Forty of these rollers form the fixed internal teeth of a cycloidal robot reducer. Two hardened, lobed discs roll past them and push them sideways.

What it has to suit:
- a groove of 6.00 mm diameter, slightly less than half round, in which it turns
- grooves that vary by a few micrometres from one housing to the next, while play must stay near 0.005 mm
- two bearing rings, 24.0 mm apart, that close the groove's ends; the pin must never be pinched between them
- two discs side by side, each 11.9 mm wide, both bearing on the same pin
- about 0.5 kN from each disc on the most loaded pin at rating, and 2.4 kN in an emergency stop; errors in the teeth raise both
- grease lubrication
- 120,000 pieces a year

A plain cylinder is enough, since the groove, the rings and the discs hold it on every side. What matters is hardness and diameter. I use 100Cr6, which hardens right through and suits rolling contact. At 120,000 a year the blanks come from a cold header, then they are hardened and ground.

The diameter is 5.995 mm, 0.005 mm under the groove. Because housings vary, finished pins are sorted in steps of 0.001 mm and each housing gets the grade that fits. That is cheaper than holding every groove to a micrometre.

At 23.7 mm long, the pin has 0.3 mm of end float between the rings. Chamfers of 0.3 mm let it slide into the groove and leave 23.1 mm of full cylinder under the two discs.

The part in OpenSCAD (millimetres):

```openscad
// Ring pin.

$fn = 96;

EDGE = 0.3; // broken edges
PIN_D = 6;
PIN_L = 23.7;
PIN_PLAY = 0.005; // under the grooves; the pins are graded in steps of 0.001

module pin() {
    r = (PIN_D - PIN_PLAY) / 2;
    rotate_extrude()
        polygon([
            [0, -PIN_L / 2],
            [r - EDGE, -PIN_L / 2],
            [r, -PIN_L / 2 + EDGE],
            [r, PIN_L / 2 - EDGE],
            [r - EDGE, PIN_L / 2],
            [0, PIN_L / 2]
        ]);
}

pin();
```
